Closes the filler of a drone's 50 litre spray tank. Wet, gloved hands open it many times a day.

- Datum: the top of the filler neck; z up.
- Neck: 100 mm bore, outside thread 116 x 4 mm, from z 0 down to z -26.
- A sponge gasket, 104 x 116 x 3 mm, lies on the neck. It seals at 30% squeeze, which takes about 170 N, and must stay in the cap when the cap is off.
- The neck stands in a round recess of the tank, 190 mm across, with its floor at z -30. The recess has a wall only on the side toward the drone's middle, up to z 4; its outer half is open to the hands.
- Air must enter as the tank empties at 22 L/min, through a bought check valve with an 8.3 mm stem and a 12 mm flange.
- A vent cover is welded over the valve, on a tapered round spigot 17.6 mm across at its top, z 19.
- Crop chemicals, sun, knocks.
- 4,000 a year.

Polypropylene resists the chemicals, welds to the vent cover and moulds cheaply. A moulded thread would need an unscrewing core. At 4,000 a year I mould a plain bore and cut the thread on a lathe, together with a relief above it that keeps the gasket in place.

The relief ends 2.1 mm above the neck. A ring on the roof's underside, 1.1 mm deep, comes down to the same height from 104 mm across out to the skirt, so the whole gasket is squeezed from 3 mm by 30%. The lathe faces it in the same cut as the relief. About 18 mm of thread engages.

Without that ring the cap wouldn't seal all round. Only the gasket's edge, from 111.5 mm across outward, would be squeezed, and it lies over the neck's thread, whose root is about 111 mm across; further in, the roof is 3.2 mm above the neck and would miss the gasket.

The grip is a separate ring, 184 mm across, round the threaded skirt. It gives gloved hands a long lever, clears the recess by 3 mm and roofs it against dirt. But its outside is smooth, and wet gloves slip on it: with 170 N on thread and gasket and a friction of 0.2, the cap takes about 4 N m to turn, which is 43 N at the rim, so two hands would have to press on it from opposite sides with 110 N each. The six ribs on the roof therefore stand 12 mm above it, so that fingers can push on them: on two opposite ribs, 65 mm from the middle, 31 N each is enough. Keeping ring and skirt apart also avoids a thick wall. The ribs stiffen the 2.5 mm roof as well.

In the middle, an 8 mm hole takes the valve's stem. The spigot round it is 13.5 mm high, bored out for the valve's flange and tapered for the weld.

The part in FreeCAD (millimetres):

```python
"""Filler cap. Heights are the drone's: the top of the filler neck, the brief's z 0, is at z 398 here."""

import math
import FreeCAD as App
import Part
from FreeCAD import Vector


def slope(angle):
    return math.tan(math.radians(angle))


NECK_D = 116
NECK_TOP = 398
NECK_PITCH = 4
GASKET_BORE = 104
RIB_H = 12  # above the roof, for gloved fingers
CAP_D, CAP_FROM, CAP_TO, GASKET_T, VENT_D = 184, 373, 404, 3, 50
CAP_SEAT, CAP_CORE = NECK_TOP + 0.7 * GASKET_T, NECK_D - 1.08 * NECK_PITCH  # 170 N squeeze the sponge gasket by 30%


def outline(points):
    """A polygon of (radius, height); a third number at a corner is its own radius."""
    corners = [Vector(p[0], 0, p[1]) for p in points]
    bends = []
    for i, p in enumerate(points):
        corner = corners[i]
        if len(p) < 3:
            bends.append((corner, None, corner))
            continue
        radius = p[2]
        a = (corners[i - 1] - corner).normalize()
        b = (corners[(i + 1) % len(corners)] - corner).normalize()
        half = a.getAngle(b) / 2
        setback = radius / math.tan(half)
        middle = corner + (a + b).normalize() * (radius / math.sin(half) - radius)
        bends.append((corner + a * setback, middle, corner + b * setback))
    edges = []
    for (start, middle, end), after in zip(bends, bends[1:] + bends[:1]):
        if middle is not None:
            edges.append(Part.Arc(start, middle, end).toShape())
        edges.append(Part.LineSegment(end, after[0]).toShape())
    return Part.Face(Part.Wire(edges))


def rib(r0, r1, angle, t, z0, z1, draft):
    wires = []
    for z, inset in ((z0, 0), (z1, (z1 - z0) * slope(draft))):
        x0, x1, y = r0 + inset, r1 - inset, t / 2 - inset
        wires.append(Part.makePolygon([Vector(x0, -y, z), Vector(x1, -y, z), Vector(x1, y, z), Vector(x0, y, z), Vector(x0, -y, z)]))
    return Part.makeLoft(wires, True, True).rotated(Vector(0, 0, 0), Vector(0, 0, 1), angle)


def turned(points):
    """A profile of (radius, height) revolved about the Z axis."""
    return outline(points).revolve(Vector(0, 0, 0), Vector(0, 0, 1), 360)


def filler_cap_moulding():
    """A wide grip ring round the threaded skirt, with six finger ribs and the vent's spigot on top."""
    r, roof, ring = CAP_D / 2, CAP_SEAT + 1.1, CAP_SEAT - 0.5  # the ring over the gasket has 0.5 to be faced off
    cap = turned([(r, CAP_FROM), (r - 1, CAP_TO + 3, 5), (r - 13, CAP_TO + 3, 2), (r - 16, roof + 2.5), (9, roof + 2.5), (8.8, roof + 16), (6.5, roof + 16), (6.3, roof + 2.5), (4, roof + 2.5),
                  (4, roof), (GASKET_BORE / 2 - 0.1, roof), (GASKET_BORE / 2, ring), (CAP_CORE / 2 - 0.1, ring), (CAP_CORE / 2 + 0.12, CAP_FROM + 5), (NECK_D / 2 + 2.4, CAP_FROM + 5), (NECK_D / 2 + 2.8, roof), (r - 14.6, roof),
                  (r - 11.6, CAP_TO + 0.5), (r - 5, CAP_TO + 0.5), (r - 3.5, CAP_TO - 1), (r - 2.5, CAP_FROM)])
    ribs = [rib(VENT_D / 2 + 5, r - 14, angle, 2.4, roof + 2, roof + 2.5 + RIB_H, draft=2) for angle in range(0, 360, 60)]
    return cap.multiFuse(ribs).removeSplitter()


cap = filler_cap_moulding()
# the thread, its relief, which keeps the gasket, and the face of the ring that squeezes it
cap = cap.cut(Part.makeCylinder(NECK_D / 2, CAP_SEAT - CAP_FROM, Vector(0, 0, CAP_FROM)))

result = cap.removeSplitter()
Part.show(result)
```
